Root of the right wing on a flapping flyer; it takes the drive and passes half of it to the left wing. Axes: x out along the wing, y forward, z up, from the hinge axis.

- Hinge pin 1.3 mm along y, between fixed faces at y −2 and 2.4.
- Nylon drive link: eye bore 2.1 mm, y −0.6 to 0.6, centred 4.55 mm from the hinge at −119.1° from the wing. It pulls and pushes with 13 N.
- Rib on the gear housing, behind the link's eye: its front face is at y −0.7, and it keeps the link from sliding off rearward.
- Left wing's nylon sector: module 0.4, 45 teeth to the full circle, y 1.1 to 2.3, axis 18 mm away. Both wings swing 55°, from 30° up, at equal angles. At mid stroke it has a tooth space on the line of centres.
- Wing plug 1.6 × 1.8 mm with barbs, from x 2 to 6, turned 20° about x, front edge up.
- 25 mN m from each wing, 16 Hz.
- Quantity: 20,000 a year.

The mating sector and the link are nylon, so this lever is acetal: unlike plastics wear less on each other. It is one moulding, with a slide for the plug's socket.

One tooth of 45 covers 8°, so 55° of swing uses 6.9 pitches. Nine teeth leave some over at both ends, with a tooth in the middle for the mate's space.

The arm is 1.6 mm thick, from y 0.7 to 2.3, so it keeps the link 0.1 mm away on that side. A web widens from the hub round the link pin to the teeth, with a lightening window. The 2.0 mm link pin bears 13 × 0.7 / 0.785 = 12 MPa at its root.

The hub is 3 mm across and 4.2 long, which leaves 0.2 mm of end play. The socket is 0.04 mm tight on the plug, and a collar 0.9 mm long strengthens its mouth, where the wing bends it open.

The model, in CadQuery:

```python
"""Right lever."""

from math import acos, atan2, cos, degrees, radians, sin, tan
import cadquery as cq

PLAY = 0.1                         # running fits, on the diameter; the small mouldings hold 0.02
PRESS = 0.02                       # press fits over a knurl or beside crush ribs, on the diameter
END_PLAY = 0.1
BACKLASH = 0.12
FLANGE_T = 0.5
DRUM_FRONT = -2
BUSH_Y = DRUM_FRONT + FLANGE_T
HINGE_X, DIHEDRAL, STROKE = 9, 30, 55
THROW, LINK, ARM = 2.1, 8.05, 4.55
CRANK_ANGLE = -degrees(acos((HINGE_X**2 + (LINK + THROW) ** 2 - ARM**2) / (2 * HINGE_X * (LINK + THROW))))
CRANK_T = 0.7
LINK_T = 1.2
LEVER_PIN = 2
CRANK_Y = BUSH_Y + END_PLAY + CRANK_T            # front faces
LINK_Y = CRANK_Y + END_PLAY + LINK_T
SECTOR_MODULE = 0.4                              # they keep both wings at one angle
SECTOR_TEETH = round(2 * HINGE_X / SECTOR_MODULE)
ARM_T, ARM_WEB_R = 1.6, 6.5                      # the right lever is thicker and webbed; it keeps the link off the left sector
SECTOR_Y = LINK_Y + END_PLAY + ARM_T
HUB_D, LEVER_L, LEVER_T = 3, 6, 3.2
HUB_L = SECTOR_Y - DRUM_FRONT - END_PLAY
PIN_D = 1.3
TWIST = 20
PLUG_W, PLUG_H, PLUG_L = 1.6, 1.8, 4             # inside the lever


def polar(r, angle):
    return r * cos(radians(angle)), r * sin(radians(angle))


def across(y):
    """The plane of x and z at y; it extrudes rearward."""
    return cq.Workplane("XZ", origin=(0, y, 0))


def rounded(width, height, radius):
    return cq.Sketch().rect(width, height).vertices().fillet(radius)


def gear(plane, module, teeth, only, angle, backlash=BACKLASH, tip=1, root=1.25):
    """A sector of involute teeth, tooth 0 at the angle. The root circle lies outside the base circle."""
    pressure = radians(20)
    pitch_r = module * teeth / 2
    base_r, tip_r, root_r = pitch_r * cos(pressure), pitch_r + module * tip, pitch_r - module * root

    def half(r):
        roll = acos(min(1, base_r / r))
        return 90 / teeth + degrees(-backlash / teeth + tan(pressure) - pressure - tan(roll) + roll)

    flank = [root_r, (2 * root_r + tip_r) / 3, tip_r]
    outline = plane.moveTo(0, 0)
    for k in only:
        rising, falling = ([polar(r, angle + 360 * k / teeth + side * half(r)) for r in flank] for side in (-1, 1))
        outline = (
            outline.lineTo(*rising[0])
            .threePointArc(rising[1], rising[2])
            .lineTo(*falling[2])
            .threePointArc(falling[1], falling[0])
        )
    return outline.close()


LINK_END = polar(THROW + LINK, CRANK_ANGLE)
ARM_ANGLE = degrees(atan2(LINK_END[1], LINK_END[0] - HINGE_X)) - DIHEDRAL
SECTOR_ANGLE = 180 - DIHEDRAL + STROKE / 2       # the sectors' middles meet at mid stroke
SOCKET = cq.Plane(origin=(LEVER_L, 0, 0), xDir=(0, *polar(1, TWIST)), normal=(1, 0, 0))
teeth = range(-4, 5)

sector = gear(across(SECTOR_Y), SECTOR_MODULE, SECTOR_TEETH, teeth, SECTOR_ANGLE).extrude(ARM_T)

# the arm, round the link's pin
corners = [polar(ARM, ARM_ANGLE), polar(ARM_WEB_R, SECTOR_ANGLE + 20)]
# one web, widening from the hub out to the sector
web = (
    across(SECTOR_Y)
    .polyline([(0, 0), *corners])
    .close()
    .offset2D(LEVER_PIN / 2 + 0.4, "arc")
    .extrude(ARM_T)
)

# lightening window
window = (
    across(SECTOR_Y)
    .polyline([polar(3.2, SECTOR_ANGLE), *[polar(7.4, SECTOR_ANGLE + a) for a in (-20, 0, 20)]])
    .close()
    .extrude(ARM_T)
    .edges("|Y")
    .fillet(0.5)
)

# the housing's rib keeps the link on this pin, against the arm
pin = (
    across(SECTOR_Y - ARM_T)
    .pushPoints([polar(ARM, ARM_ANGLE)])
    .circle(LEVER_PIN / 2)
    .extrude(LINK_T + END_PLAY)
    .faces("<Y")
    .edges()
    .chamfer(0.15)
)

hub = across(SECTOR_Y).circle(HUB_D / 2).extrude(HUB_L)

arm = (
    cq.Workplane("YZ")
    .placeSketch(
        rounded(LEVER_T - 0.6, HUB_D - 0.6, 0.5),
        rounded(LEVER_T, LEVER_T + 0.1, 0.5).moved(cq.Location((0, 0, LEVER_L - 0.9))),
    )
    .loft()
)

# collar round the mouth
collar = (
    cq.Workplane("YZ", origin=(LEVER_L - 0.9, 0, 0))
    .placeSketch(rounded(LEVER_T + 0.4, LEVER_T + 0.5, 0.7))
    .extrude(0.9)
)

socket = (
    cq.Workplane(SOCKET)
    .placeSketch(rounded(PLUG_W - 2 * PRESS, PLUG_H - 2 * PRESS, 0.2))
    .extrude(-PLUG_L - 0.2)
)

bore = across(SECTOR_Y).circle((PIN_D + PLAY) / 2).extrude(HUB_L)

lever = (
    web.union(sector)
    .cut(window)
    .union(pin)
    .union(hub)
    .union(arm)
    .union(collar)
    .cut(socket)
    .cut(bore)
)

result = lever
```
